Needed: a return path for the flux under a spinning two-pole magnet, so that more of its field reaches a stirring bar above. 8,000 a year.

- The magnet is a disc, Ø39, with both poles on its upper face. Take a mean flux density of 0.2 T over each half of its lower face.
- Below is a hub with a flat Ø24 seat. From the seat rises a spigot, Ø10 with two flats 8 apart, 5.5 high. At least 2 mm of it must remain above this part to drive the magnet.
- The hub drives this part too, and must centre it.
- Speed 1,400 rpm, about 100 °C, some damp.
- The rotor passes through a Ø50 opening and needs 2 mm of clearance all round.

To carry flux cheaply, the part should be soft steel: DC01, blanked with its hole, tumbled and zinc plated against damp.

Its diameter matches the magnet at 39 mm. A wider disc would add weight without lying under a pole.

Thickness follows from the flux that crosses the middle. Half the magnet's face is 597 mm², so at 0.2 T it passes 0.12 mWb. The section beside the hole is (39 − 10.1) × 3 = 87 mm², which gives about 1.4 T. At 2 mm thick it would be 2.1 T, where soft steel is saturated.

At 3 mm the spigot still stands 2.5 mm above the disc. The hole copies the spigot with 0.1 mm of play, Ø10.1 and 8.1 across its flats, so the disc is centred and driven without a key.

The model, in CadQuery:

```python
"""Yoke."""

import cadquery as cq

SPIGOT_D = 10
SPIGOT_AF = 8
MAGNET_D = 39
YOKE_T = 3
YOKE_PLAY = 0.1


def spigot(height, play=0.0):
    flats = cq.Workplane("XY").rect(2 * SPIGOT_D, SPIGOT_AF + play).extrude(height)
    return cq.Workplane("XY").circle((SPIGOT_D + play) / 2).extrude(height).intersect(flats)


# closes the magnet's flux underneath
yoke = (
    cq.Workplane("XY")
    .circle(MAGNET_D / 2)
    .extrude(YOKE_T)
    .cut(spigot(YOKE_T, YOKE_PLAY))
)

result = yoke
```
